- Keeps a toothed belt from running off the end of its pulley. One sits at each end: 800 a year.
- Datum: the pulley's axis and the middle of its length.
- Pulley: teeth end 16.5 from the middle, 30.15 outside and 27.95 at the root. Beyond them is a plain seat of 27.06 diameter.
- Belt: 32 wide, its back at 31.75 diameter on the pulley.
- A fixed bearing ring starts 18.5 from the middle.
- An idler turns alongside; its surface comes within 18.5 of the pulley's axis.
- The pulley, complete with this part, is passed through a 37 mm bore.
- Only light side load from the belt; 600 rpm; dry indoor air.

The side load is light, so a thin ring held by its own grip is enough. The bore is 27 mm H7 on a 27.06 mm seat, a press fit without screws. Free-cutting steel keeps that grip in a thin section and turns quickly from tube. The parted side is ground, and the ring is then zinc-plated.

The ring is 35 mm outside. It stands 1.6 mm above the belt's back, passes the 37 mm bore with 1 mm all round, and clears the idler by 1 mm.

At 1.5 mm thick it ends 18 mm from the middle, 0.5 mm short of the fixed bearing ring.

The face toward the belt is flat out to 31 mm and rests on the ends of the teeth. From there it falls away by 0.4 mm to the rim, so a wandering belt edge meets a slope and not a corner. A small chamfer in the bore starts the press.

The part in FreeCAD (millimetres):

```python
"""Pulley flange. z = 0 is the face away from the belt, 18 mm from the pulley's middle; z points toward the middle."""

import FreeCAD as App
import Part
from FreeCAD import Vector

RIM_D = 35
RIM_T = 1.5
RIM_SEAT_D = 27


def half_section(*points):
    """Half the section of a round piece about z, as (diameter, z)."""
    corners = [Vector(d / 2, 0, z) for d, z in points]
    return Part.Face(Part.makePolygon(corners + corners[:1]))


RIM_FLARE = (31, 0.4)  # where the face toward the belt starts to fall away, and by how much

section = half_section(
    (RIM_SEAT_D, 0),
    (RIM_D, 0),
    (RIM_D, RIM_T - RIM_FLARE[1]),
    (RIM_FLARE[0], RIM_T),
    (RIM_SEAT_D + 0.6, RIM_T),
    (RIM_SEAT_D, RIM_T - 0.3),
)
flange = section.revolve(Vector(0, 0, 0), Vector(0, 0, 1), 360)

result = flange
Part.show(result)
```
